A covering for the guide rail on one side of a robot track, in lengths that meet every metre. Heights are from the floor, x from the track's centre, y from the middle of a length.

- The beam's outer face is at x = 398, with M5 threads at height 280, y = 0 and ±435.
- Supports with flat tops at height 503 have M5 threads at x = 330 and 364, y = ±475.
- The carriage passes below, out to x = 388 and up to height 486. Whatever rises higher on it stays within x = 290.
- At some joints, flange ears 18 mm thick stick out from the beam up to height 282.

Chips and coolant mist fall on it; nobody steps on it. 1,400 a year, and one version must fit every position on both sides.

The carriage must pass underneath while the robot rises beside the cover, so the section is a hood fixed at its outer side. From 2 mm DC01, three bends give a 240 mm side, a 12 mm chamfer, a flat top and a lip sloping down 12 mm. The lip stiffens the free edge and sheds chips. Its tip is at x = 305 and height 491, clear of the carriage below and the parts beside it.

Both lower corners have notches 20 mm long and 19 mm high, which clear the ears by 2 mm. With them at both ends, the piece is symmetrical and fits any joint and, turned about, the other side.

The holes are 6.5 mm for M5, which takes up folding errors. Laser cutting and a brake need no dedicated tools. Powder coat protects the sheet.

CAD program (CadQuery, mm):

```python
"""Rail cover. The right-hand way round; the origin is the corner of its outer and top faces."""

import math
import cadquery as cq

SEAM = 0.5  # gap between neighbouring sheets
BODY_X, TOP_Z = 400, 505
COVER_L, COVER_T, COVER_H, COVER_W, COVER_CHAMFER, COVER_LIP = 1000, 2, 240, 82, 12, 12
COVER_NOTCH = (20, 19)  # clears the ears of the splice flanges
COVER_SCREW_Z, COVER_SCREW_PITCH = 280, 435
TOP_SCREW_X, TOP_SCREW_END = (330, 364), 25
SHEET_HOLE = 6.5  # M5 through folded sheet


def row(count, pitch):
    return [(k - (count - 1) / 2) * pitch for k in range(count)]


def along(points):
    """Picks the edges along Y that pass through points of the XZ section."""
    return lambda e: any(math.dist((e.Center().x, e.Center().z), p) < 0.01 for p in points)


def folded(line, t, r, length):
    """Sheet of thickness t along a middle line in XZ, with all bends to the left, of inside radius r."""
    points = [cq.Vector(*p) for p in line]
    ways = [(b - a).normalized() for a, b in zip(points, points[1:])]
    normals = [cq.Vector(-w.y, w.x) for w in ways]
    mitres = [normals[0], *[(a + b) * (1 / (1 + a.dot(b))) for a, b in zip(normals, normals[1:])], normals[-1]]
    inner, outer = ([(p + n * (s * t / 2)).toTuple()[:2] for p, n in zip(points, mitres)] for s in (1, -1))
    return (
        cq.Workplane("XZ")
        .polyline(outer + inner[::-1])
        .close()
        .extrude(length / 2, both=True)
        .edges("|Y")
        .filter(along(inner[1:-1]))
        .fillet(r)
        .edges("|Y")
        .filter(along(outer[1:-1]))
        .fillet(r + t)
    )


m = COVER_T / 2
line = [(-m, -COVER_H), (-m, -m - COVER_CHAMFER), (-m - COVER_CHAMFER, -m), (-COVER_W, -m), (-COVER_W - COVER_LIP, -m - COVER_LIP)]

side_holes = (
    cq.Workplane("YZ")
    .pushPoints([(y, COVER_SCREW_Z - TOP_Z) for y in row(3, COVER_SCREW_PITCH)])
    .circle(SHEET_HOLE / 2)
    .extrude(-COVER_T)
)
notches = (
    cq.Workplane("YZ")
    .pushPoints([(y, -COVER_H) for y in row(2, COVER_L)])
    .rect(2 * COVER_NOTCH[0], 2 * COVER_NOTCH[1])
    .extrude(-COVER_T)
    .edges("|X")
    .fillet(2)
)
top_holes = (
    cq.Workplane("XY")
    .pushPoints([(x - BODY_X, y) for x in TOP_SCREW_X for y in row(2, COVER_L - 2 * TOP_SCREW_END)])
    .circle(SHEET_HOLE / 2)
    .extrude(-COVER_T)
)

cover = folded(line, COVER_T, COVER_T, COVER_L - SEAM).cut(side_holes).cut(notches).cut(top_holes)

result = cover
```
